- Job one: ties the hip and knee servo carriers of a small robot into a thigh, which should be as short as possible.
- Job two: bolted by one end to the forearm, it is a flat hand that pushes or carries 50 g.
- The two carriers lie end to end with their floors in one plane. Each has a pattern 18.5 mm from the end that faces the other: an 8 mm bore and M3 holes on a 14 mm circle. The carriers must not touch.
- The thigh uses two screws at each end, in line with its length.
- A stalled servo bends the thigh out of its plane with 1.47 N m.
- 8,000 a year, used indoors.

Carriers that end 18.5 mm from their patterns would touch at a spacing of 37 mm. I set the patterns 37.5 mm apart, which keeps a 0.5 mm gap and the shortest thigh.

The piece is a flat 2 mm slot shape in 5052-H32, 25 mm wide and 62.5 mm long. Its round ends follow the patterns and leave no corners on the hand. Pierced and blanked across the coil, it needs no bend.

Bending is what tests it. At the inner screw 21.8 mm of width remains: 1,470 / 14.5 = 101 MPa. At the bore only 10.6 mm remains, but half the moment has already passed into the carrier: 735 / 7.07 = 104 MPa. Yield is about 160 MPa, so a stall is safe with a factor of 1.5. A bad fall may still bend it. The 50 g on the hand hardly counts.

The model, in FreeCAD:

```python
"""Strip."""

from math import cos, radians, sin

import FreeCAD as App
import Part
from FreeCAD import Vector

T = 2
STRAP = 25  # width of the strip
BORE = 8
BOLT_CIRCLE = 14
M3_HOLE = 3.2
STRIP_PITCH = 37.5


def ring(x, y, d=M3_HOLE, start=0):
    return [(x + BOLT_CIRCLE / 2 * cos(radians(a)), y + BOLT_CIRCLE / 2 * sin(radians(a)), d) for a in range(start, start + 360, 90)]


def pattern(x, y, start=0, bore=BORE):
    return [(x, y, bore), *ring(x, y, start=start)]


STRIP_HOLES = pattern(-STRIP_PITCH / 2, 0) + pattern(STRIP_PITCH / 2, 0)


def holes(spots):
    return [Part.makeCylinder(d / 2, T + 2, Vector(x, y, -1)) for x, y, d in spots]


def slot(pitch, width):
    x, r = pitch / 2, width / 2
    return Part.Face(Part.Wire([
        Part.LineSegment(Vector(-x, -r, 0), Vector(x, -r, 0)).toShape(),
        Part.Arc(Vector(x, -r, 0), Vector(x + r, 0, 0), Vector(x, r, 0)).toShape(),
        Part.LineSegment(Vector(x, r, 0), Vector(-x, r, 0)).toShape(),
        Part.Arc(Vector(-x, r, 0), Vector(-x - r, 0, 0), Vector(-x, -r, 0)).toShape(),
    ]))


strip = slot(STRIP_PITCH, STRAP).extrude(Vector(0, 0, T))
strip = strip.cut(holes(STRIP_HOLES))

result = strip
Part.show(result)
```
